- Job: the lower pivot of a leg press. It joins two upright tubes into one swinging frame.
- Datum: the middle of the pivot axis.
- Uprights: 31.75 mm tubes, square to the axis, welded on at 121 mm to either side. Their ends are coped to suit.
- Stop arm: a 12.7 mm plate round the middle, welded on. The stop pushes on it 100 mm from the axis.
- Bearings: two spherical plain bearings with outer rings 42 mm across and 16 mm wide, middles at 129.9 mm to either side. Both must be replaceable from outside.
- Fixed lugs face the ends at 146.4 mm to either side. The frame lies 37.5 mm below the axis.
- Motion: swings 42°, indoors.
- Load: each upright brings up to 574 N m, which leaves through the stop arm.
- Quantity: 120 a year.

The hub has to carry torque from both uprights to the middle and keep two bearings in line after a lot of welding. One S355 tube, 50.8 mm outside and 38.1 mm inside, does both. At 574 N m its shear stress is 574,000 × 25.4 / 447,000 = 33 MPa. The stop's push bends it harder. It is 2 × 574,000 / 100 = 11,480 N at the middle, and each bearing takes half of it 129.9 mm away, which makes 746,000 N mm and 746,000 × 25.4 / 223,500 = 85 MPa. Together that is √(85² + 3 × 33²) = 102 MPa, under a third of the steel's yield of 355 MPa.

It is turned from tube, and the seats are bored to size after the last weld, since welding would pull a finished seat out of round. Each seat is 41.98 mm across for a press fit and 16 mm long. It ends at a shoulder where the 38.1 mm bore begins. A groove outside the seat takes a circlip, so the ring is trapped both ways yet comes out from the end. The mouth is opened to 42.2 mm so that the ring only starts to press at its seat.

The hub is 288 mm long, which leaves 2.4 mm to each lug.

The part in build123d (millimetres):

```python
"""Link hub. One tube under both uprights."""

from build123d import *

SPINE_W = 50.8
LINK_Y = 121


def less(point, origin):
    return point[0] - origin[0], point[1] - origin[1]


LOWER_BEARING = (25, 42, 20, 16, 35.5)
LOWER_HUB_D = 50.8
HUB_WALL = 6.35
LOWER_GAP = SPINE_W
LINK_GAP = 2 * LINK_Y + LOWER_GAP
HUB_GAP = 2.4
MOUTH_RELIEF = 0.2
LINK_INSET = 16.5
BORE_CIRCLIP = {47: (49.5, 1.85, 1.75), 42: (44.5, 1.85, 1.75), 35: (37, 1.6, 1.5)}  # DIN 472, by bore: groove, its width, and the ring's thickness
LEAD_IN = 0.5
SEAT_GRIP = 0.02
SIDES = (-1, 1)


def rounded(points, origin=(0, 0)):
    """A flat outline through (x, y) or (x, y, corner radius)."""
    with BuildSketch() as sketch:
        corners = [less(p, origin) for p in points]
        turn = sum(a[0] * b[1] - a[1] * b[0] for a, b in zip(corners, corners[1:] + corners[:1]))
        Polygon(*(corners if turn > 0 else corners[::-1]), align=None)
        for corner, p in zip(corners, points):
            if len(p) > 2 and p[2]:
                fillet(sketch.vertices().sort_by_distance(corner)[0], p[2])
    return sketch.sketch.faces()[0]


def turned(profile):
    """A body of revolution about z through (diameter, z)."""
    with BuildPart() as body:
        with BuildSketch(Plane.XZ):
            add(rounded([(p[0] / 2, *p[1:]) for p in profile]))
        revolve(axis=Axis.Z)
    return body.part


def bearing_seat(d, bearing, inset):
    """As (diameter, depth under the hub's face): lead-in, mouth, the circlip's groove, seat and shoulder."""
    seat, mouth, (groove, w, _) = bearing[1] - SEAT_GRIP, bearing[1] + MOUTH_RELIEF, BORE_CIRCLIP[bearing[1]]
    near, far = (inset - HUB_GAP + s * bearing[3] / 2 for s in SIDES)
    return [(mouth + 2 * LEAD_IN, 0), (mouth, LEAD_IN), (mouth, near - w), (groove, near - w), (groove, near), (seat, near), (seat, far), (d - 2 * HUB_WALL, far)]


def hub(d, gap, bearing, inset, seats):
    """With a seat at the +z end, or one at each end."""
    half, seat = gap / 2 - HUB_GAP, bearing_seat(d, bearing, inset)
    other = seat if seats == 2 else [(d - 2 * HUB_WALL, 0)]
    return turned([(d, half), *((x, half - z) for x, z in seat), *((x, z - half) for x, z in other[::-1]), (d, -half)])


LINK_AXLE = (LINK_GAP, LOWER_BEARING, LINK_INSET)

result = hub(LOWER_HUB_D, *LINK_AXLE, 2)
```
